Copper strip, 35 mm wide and 2.5 mm thick, enters a stamping die and needs guiding along its left edge.

Datum: the strip's left edge is x = 0, with the strip on the +x side; y runs against the feed; z = 0 is the die face.

- Between strokes, sprung lifters hold the strip's underside at z = 3 mm. The rail must also stop it from rising further.
- The die plate ends at y = 211. It has M4 threads at x −6.5, y 159 and 188.5, and 4 mm dowels at x −6.5, y 148 and 200, standing 7 mm proud.
- When the die closes, a pocket in the stripper comes down over the rail. It leaves x −15.5 to 2.5, y 134 to 225 and z up to 10.
- A new coil is threaded in by hand from the +y end.
- The strip slides past at 50 strokes a minute, lightly oiled.
- Needed: 12 a year.

The rail has two jobs, to guide the edge and to hold the strip down, and one L-shaped section does both. The upright face stands at x = −0.1, which gives the strip 0.1 mm of play. A lip reaches to x = 2 over the strip. Its underside is at 6 mm, 0.5 mm above the lifted strip's top at 5.5 mm.

Total height is 9 mm. That leaves a 3 mm lip and stays 1 mm under the closed stripper's pocket.

For threading a coil, the rail runs 8 mm past the die plate to y = 219. Its mouth flares by 1.5 mm over 8 mm, sideways and upwards.

Screw heads sink 4.5 mm into the top. The dowel holes are 4 mm for 7.5 mm from below, then 3 mm: the step shuts the dowels in, and a drift can still reach them.

Sliding copper wears an edge, so the rail is O1, milled, hardened and ground, with jig-ground dowel seats.

The model, in FreeCAD:

```python
"""Entry left rail."""

import math
import FreeCAD as App
import Part
from FreeCAD import Vector

CLEARANCE = {3: 3.4, 4: 4.5, 5: 5.5, 8: 9, 12: 13.5}
COUNTERBORE = {4: 8, 5: 9.5, 8: 14, 12: 20}
RAIL_DOWEL_D = 4
RAIL_DOWEL_SEAT = 7.5
LEAD_IN, LEAD_IN_L = 1.5, 8  # the flare of each mouth that something slides into
RAIL_W, RAIL_H, RAIL_LIP, RAIL_UNDERCUT, RAIL_SINK, RAIL_CORNER, STRIP_PLAY = 13, 9, 2, 6, 4.5, 1.5, 0.1

ends = (136.5, 219)
screws = (188.5, 159)
dowels = (200, 148)
x0, x1 = -RAIL_W, RAIL_LIP
face, middle = -STRIP_PLAY, -RAIL_W / 2


def lead_in(x0, x1, y, z0, z1):
    """Flares a channel's mouth all round."""
    def section(y, grow):
        a, b, c, d = x0 - grow, x1 + grow, z0 - grow, z1 + grow
        return Part.makePolygon([Vector(a, y, c), Vector(b, y, c), Vector(b, y, d), Vector(a, y, d), Vector(a, y, c)])

    return Part.makeLoft([section(y, LEAD_IN), section(y - LEAD_IN_L, 0)], True, True)


def holes(places, d, z0, z1):
    return [Part.makeCylinder(d / 2, abs(z1 - z0), Vector(x, y, min(z0, z1))) for x, y in places]


def counterbores(places, size, z0, z1, depth):
    """For screws that enter at z0."""
    return (holes(places, CLEARANCE[size], z0, z1)
            + holes(places, COUNTERBORE[size], z0, z0 + math.copysign(depth, z1 - z0)))


def dowel_seats(places, d, z0, z1, depth):
    """For dowels that enter at z0; a smaller hole goes on to z1 for a drift."""
    return (holes(places, d - 1, z0, z1)
            + holes(places, d, z0, z0 + math.copysign(depth, z1 - z0)))


outline = Part.makePolygon([
    Vector(x0, ends[0], 0),
    Vector(x1, ends[0], 0),
    Vector(x1, ends[1] - RAIL_CORNER, 0),  # leads the strip in
    Vector(x1 - RAIL_CORNER, ends[1], 0),
    Vector(x0 + RAIL_CORNER, ends[1], 0),
    Vector(x0, ends[1] - RAIL_CORNER, 0),
    Vector(x0, ends[0], 0),
])
bar = Part.Face(outline).extrude(Vector(0, 0, RAIL_H))

undercut = Part.makeBox(RAIL_W, ends[1] - ends[0] + 2 * RAIL_W, RAIL_UNDERCUT, Vector(face, ends[0] - RAIL_W, 0))
bar = bar.cut(undercut)
bar = bar.cut(lead_in(face, face + RAIL_W, ends[1], 0, RAIL_UNDERCUT))

for tool in counterbores([(middle, y) for y in screws], 4, RAIL_H, 0, RAIL_SINK):
    bar = bar.cut(tool)
for tool in dowel_seats([(middle, y) for y in dowels], RAIL_DOWEL_D, 0, RAIL_H, RAIL_DOWEL_SEAT):
    bar = bar.cut(tool)

result = bar
Part.show(result)
```
